Between a stepper motor's mounting plate and a gear housing sits this adapter. Heights are from the motor's face.

- Motor plate: 38.6 mm square, corner radius 3.8 mm, 4 mm thick. Its 23.94 mm boss reaches 5 mm and is to be centred. Four M2.5 threads on a 30.5 mm circle, at 0, 90, 180 and 270 degrees, take 5 mm cap screws (head 4.5 × 2.5 mm) from above.
- The motor, 42 mm square, must bear on that plate alone.
- Housing: flange face at 11.5 mm, 42 mm square with corners on a 55.5 mm circle. Its 35.94 mm spigot reaches down to 8 mm, and a 23.5 mm sleeve to 5.4 mm.
- Two M4 screws at 45 and 225 degrees on a 50 mm circle reach down to 7 mm.
- A 2 mm dowel at x 18.3, y 11.8 mm stands 3.5 mm above the face.
- An O-ring presses on the face between 36.6 and 39.6 mm diameter.
- Torque 0.4 N m; 1,500 a year.

Two centrings have to agree: the plate's boss and the housing's spigot. The 24 mm bore and the 36 mm register are turned in one chucking, each with 0.06 mm of play. Square, pocket and holes are milled in the 6061 blank, which is then anodised.

The outline follows the flange. The underside starts at 0.1 mm, so the motor touches only its plate. The pocket is 39 mm square and leaves a 1.5 mm wall. The register is 3.6 mm deep, 0.1 mm more than the spigot, so the flange face seats first and closes the O-ring.

The M4 holes lie partly over the pocket. They are drilled 6.7 mm deep with flat bottoms, which leaves 0.8 mm of floor; 5.6 mm is threaded for 4.5 mm of screw. Counterbores 2.6 mm deep hide the M2.5 heads below the spigot and leave 1.3 mm to clamp on. The dowel's hole is 2 mm, for a light press.

CAD program (OpenSCAD, mm):

```openscad
// Motor adapter.

$fn = 96;
FINE = 192;  // facets of the large rounds
eps = 0.01;

EDGE = 0.2;  // broken edges
LEAD = 0.3;  // lead-in of seats and pilots
SINK = 0.1;  // countersink beyond a thread
DRILL_POINT = 140;
PITCH = 0.7;  // ISO metric coarse, M4
SIDE = 42;
CORNER_D = 55.5;
CORNER_PCD = 50;
CORNER_M = 4;
SCREWED_CORNERS = [45, 225];  // these join housing and adapter
MOTOR_SQUARE = 31;
PLATE_H = 4;
PLATE_PCD = 30.5;
PLATE_SCREWS = 4;
ADAPTER_H = 11.5;
SKIRT_Z = 0.1;  // the motor bears on the plate alone
POCKET_R = 4;
ADAPTER_BORE = 24;
PLATE_HOLE_D = 2.7;
PLATE_CBORE_D = 4.8;
PLATE_CBORE_DEPTH = 2.6;
CORNER_THREAD = 5.6;
CORNER_DRILL = 6.7;
REGISTER_D = 36;
REGISTER_DEPTH = 3.6;
DOWEL_D = 2;
DOWEL_DRILL = 3.3;
CASE_DOWEL = [18.3, 11.8];
REGISTER_FLOOR = ADAPTER_H - REGISTER_DEPTH;

// The point at that angle on a circle of diameter d.
function polar(d, angle) = d / 2 * [cos(angle), sin(angle)];

function circle_of(d, count, start = 0) =
    [for (k = [0 : count - 1]) polar(d, start + k * 360 / count)];

SCREWED_HOLES = [for (a = SCREWED_CORNERS) polar(CORNER_PCD, a)];
PLATE_PATTERN = circle_of(PLATE_PCD, PLATE_SCREWS);

// The length of a drill's point.
function point_of(d) = d / 2 / tan(DRILL_POINT / 2);

// A turned piece, from [diameter, z] corners.
module turned(corners) {
    rotate_extrude()
        polygon([for (c = corners) [c[0] / 2, c[1]]]);
}

module at(points, z) {
    for (p = points)
        translate([p[0], p[1], z])
            children();
}

// A blind hole down from z = 0, with its lead-in and drill point.
module drilled(d, depth) {
    turned([
        [0, eps], [d + 2 * LEAD, eps], [d + 2 * LEAD, 0], [d, -LEAD],
        [d, -depth], [0, -depth - point_of(d)]
    ]);
}

// A blind tapped hole down from z = 0; a flat bottom spares a thin floor.
module tapped(m, thread_depth, drill_depth) {
    core = m - PITCH;
    turned([
        [0, eps], [m + 2 * SINK, eps], [m + 2 * SINK, 0], [m, -SINK],
        [m, -thread_depth], [core, -thread_depth],
        [core, -drill_depth], [0, -drill_depth]
    ]);
}

module square_outline(inset = 0) {
    intersection() {
        square(SIDE - 2 * inset, center = true);
        circle(d = CORNER_D - 2 * inset, $fn = FINE);
    }
}

// A square with its corners rounded about the motor's holes.
module motor_outline(r) {
    offset(r = r)
        square(MOTOR_SQUARE, center = true);
}

module body() {
    hull() {
        translate([0, 0, SKIRT_Z])
            linear_extrude(ADAPTER_H - SKIRT_Z)
                square_outline(EDGE);
        translate([0, 0, SKIRT_Z + EDGE])
            linear_extrude(ADAPTER_H - SKIRT_Z - 2 * EDGE)
                square_outline();
    }
}

module pocket() {
    linear_extrude(PLATE_H)
        motor_outline(POCKET_R);
    // Lead-in
    hull() {
        translate([0, 0, SKIRT_Z - eps])
            linear_extrude(eps)
                motor_outline(POCKET_R + LEAD);
        linear_extrude(SKIRT_Z + LEAD)
            motor_outline(POCKET_R);
    }
}

module bore_and_register() {
    turned([
        [0, PLATE_H - eps],
        [ADAPTER_BORE + 2 * LEAD, PLATE_H - eps],
        [ADAPTER_BORE + 2 * LEAD, PLATE_H],
        [ADAPTER_BORE, PLATE_H + LEAD],
        [ADAPTER_BORE, REGISTER_FLOOR],
        [REGISTER_D, REGISTER_FLOOR],
        [REGISTER_D, ADAPTER_H - LEAD],
        [REGISTER_D + 2 * LEAD, ADAPTER_H],
        [REGISTER_D + 2 * LEAD, ADAPTER_H + eps],
        [0, ADAPTER_H + eps]
    ], $fn = FINE);
}

// A counterbored hole down from z = 0, through to the pocket.
module plate_hole() {
    depth = REGISTER_FLOOR - PLATE_H;
    translate([0, 0, -depth - eps])
        cylinder(d = PLATE_HOLE_D, h = depth + 2 * eps);
    translate([0, 0, -PLATE_CBORE_DEPTH])
        cylinder(d = PLATE_CBORE_D, h = PLATE_CBORE_DEPTH + eps);
}

difference() {
    body();
    // Pocket that clocks the motor plate, bore for its boss, and register for the housing's spigot
    pocket();
    bore_and_register();
    at(PLATE_PATTERN, REGISTER_FLOOR)
        plate_hole();
    at(SCREWED_HOLES, ADAPTER_H)
        tapped(CORNER_M, CORNER_THREAD, CORNER_DRILL);
    at([CASE_DOWEL], ADAPTER_H)
        drilled(DOWEL_D, DOWEL_DRILL);
}
```
